Behind a robot's elbow lie three motors with their plugs and cables. This cover closes the opening, over a gasket 1.6 mm thick when squeezed. Coordinates in mm from the forearm axis, seen from inside, right and up.
- The housing's rim is a band stretched round circles (x, y; radius): (−50, −14; 90), (0, −7; 100), (105, −47; 57), (108, 97; 57), (0, 57; 100), (−62, 90; 65), and pressed in by (−185, 58; 60). Its wall is 9 thick.
- Eight M6 × 20 screws: (−128, −12), (−100, 127), (15, 144), (152, 105), (151, 25), (147, −62), (80, −92), (−78, −86).
- The motors' sockets face right and end 45 mm inside the rim, within 70 mm of the axis to the right. The cables need 90 mm of depth behind them.
- It must keep out foam dust and take knocks in transit.
- 1,500 a year.

The cover is a shallow bowl with nothing undercut, so it can leave a permanent die straight. At 1,500 a year a gravity die in A356 pays, and gives a cleaner skin than sand. Only the rim is faced, on a mill since it is not round, and the eight screw holes are drilled.

The wall is 6 mm, with 4° of draft; round the screws' scoops it is 4.5 mm, with 2°. The back lies 71 mm behind the rim on the forearm axis and slants by 10°. Behind the rightmost socket there is still about 54 mm inside, which with the housing's 45 mm makes more than the 90 mm asked. The outer edge is rounded at 34 mm, so a knock glances off instead of landing on a corner.

The screws sit in scoops open to the outside, which the die can form without slides. Under each head 8 mm of metal remains. With the gasket that leaves about 10 mm of the M6 × 20 in the housing.

CAD program (FreeCAD, mm):

```python
"""Elbow cover."""

import math
import FreeCAD as App
import Part
from FreeCAD import Vector

CLEARANCE = 6.6  # ISO 273, medium
STOCK = 3
GASKET = 1.6
ELBOW_SECTION = [(-50, -14, 90), (0, -7, 100), (105, -47, 57), (108, 97, 57), (0, 57, 100), (-62, 90, 65), (-185, 58, -60)]
ELBOW_BOLTS = [(-128, -12), (-100, 127), (15, 144), (152, 105), (151, 25), (147, -62), (80, -92), (-78, -86)]
COVER_DEPTH, COVER_SLANT, COVER_WALL, COVER_EDGE = 71, 10, 6, 34
SCREW_GRIP = 8 + GASKET


def belt(circles, inset=0, z=0):
    """The outline that a belt takes round circles (x, y, radius), anticlockwise; a negative radius presses it in."""
    rings = [(Vector(x, y, z), r - inset) for x, y, r in circles]
    following = rings[1:] + rings[:1]
    angles = []
    for (a, ra), (b, rb) in zip(rings, following):
        run = b - a
        angles.append(math.atan2(run.y, run.x) - math.acos((ra - rb) / run.Length))

    def on_ring(ring, angle):
        centre, r = ring
        return centre + Vector(r * math.cos(angle), r * math.sin(angle), 0)

    edges = []
    for k, ring in enumerate(rings):
        first, last = angles[k - 1], angles[k]
        sweep = (last - first) % (2 * math.pi)
        if ring[1] < 0:
            sweep -= 2 * math.pi
        start, middle, end = on_ring(ring, first), on_ring(ring, first + sweep / 2), on_ring(ring, last)
        edges.append(Part.Arc(start, middle, end).toShape())
        edges.append(Part.LineSegment(end, on_ring(following[k], last)).toShape())
    return Part.Wire(edges)


def block(circles, z0, z1, draft, inset=0):
    """A belt outline at z0 that narrows by its draft toward z1."""
    narrowing = abs(z1 - z0) * math.tan(math.radians(draft))
    return Part.makeLoft([belt(circles, inset, z0), belt(circles, inset + narrowing, z1)], True, True)


def scoops(radius, top, floor):
    """Room for the heads of the screws round the elbow, open outward."""
    return [block([(y, z, radius), (1.2 * y - 2, 1.2 * z - 5, radius + 2)], top, floor, draft=2) for y, z in ELBOW_BOLTS]


def cover_dome(inset):
    dome = block(ELBOW_SECTION, STOCK, -120, draft=4, inset=inset)
    slant = App.Placement(Vector(0, 0, inset - COVER_DEPTH), App.Rotation(Vector(0, 1, 0), -COVER_SLANT))
    below = Part.makeBox(600, 600, 200, Vector(-300, -300, -200)).transformed(slant.toMatrix())
    dome = dome.cut(below)
    end = min(dome.Faces, key=lambda f: f.CenterOfMass.z)
    return dome.makeFillet(COVER_EDGE - inset, end.Edges)


def elbow_cover_room():
    return cover_dome(COVER_WALL).cut(scoops(17.5, -120, 5))


def elbow_cover_skin():
    return cover_dome(0).cut(scoops(13, -120, -8))


ELBOW_COVER_HOLES = [Part.makeCylinder(CLEARANCE / 2, SCREW_GRIP + 1, Vector(x, y, -8)) for x, y in ELBOW_BOLTS]

cover = elbow_cover_skin().cut(elbow_cover_room())
cover = cover.cut(Part.makeBox(600, 600, 20, Vector(-300, -300, 0)))
cover = cover.cut(ELBOW_COVER_HOLES)

result = cover
Part.show(result)
```
